Each robot vacuum needs its own serial number, in figures and as a bar code, for service and returns. It goes on the flat underside, where a hand scanner reads it with the robot turned over.

Measured from the body's centre, y ahead, the free flat field runs from y -64 back to y -80, and 45 mm to each side. Ahead of it is the recess of the rating plate, behind it the vents.

The underside rides 10 mm above the floor and now and then scrapes over a door strip. Expect dust, damp cloths and skin grease for the robot's whole life. The surface is smooth black ABS. 200,000 a year, every one printed differently.

Every print differs, so the number can't be moulded in. A printed film is the simple answer: PET, which stands wiping and grease better than paper, cut from the roll on a steel-rule die and backed with adhesive.

It measures 39.5 x 10.5 mm, a long strip that suits a bar code with the figures beside or under it. It lies from y -75 to -64.5, left of the middle, inside the free field and 0.5 mm behind its front edge.

At 0.2 mm thick it hardly stands out from the underside, but it leaves 9.8 mm over the floor where the surface round it leaves 10, so a door strip that scrapes there rubs the label first. The print therefore goes under a clear PET overlaminate, which counts within the 0.2 mm. Corners of 1.2 mm radius give a scraping edge or a cloth no point to lift.

The model, in CadQuery:

```python
"""Serial label. x and y are measured from the body's centre; z = 0 is the printed face, which points down to the floor, and z = 0.2 the glued one."""

import cadquery as cq

SERIAL = (-42.5, -3, -75, -64.5)
LABEL_T = 0.2

x0, x1, y0, y1 = SERIAL

result = (
    cq.Workplane("XY")
    .center((x0 + x1) / 2, (y0 + y1) / 2)
    .rect(x1 - x0, y1 - y0)
    .extrude(LABEL_T)
    .edges("|Z")
    .fillet(1.2)
)
```
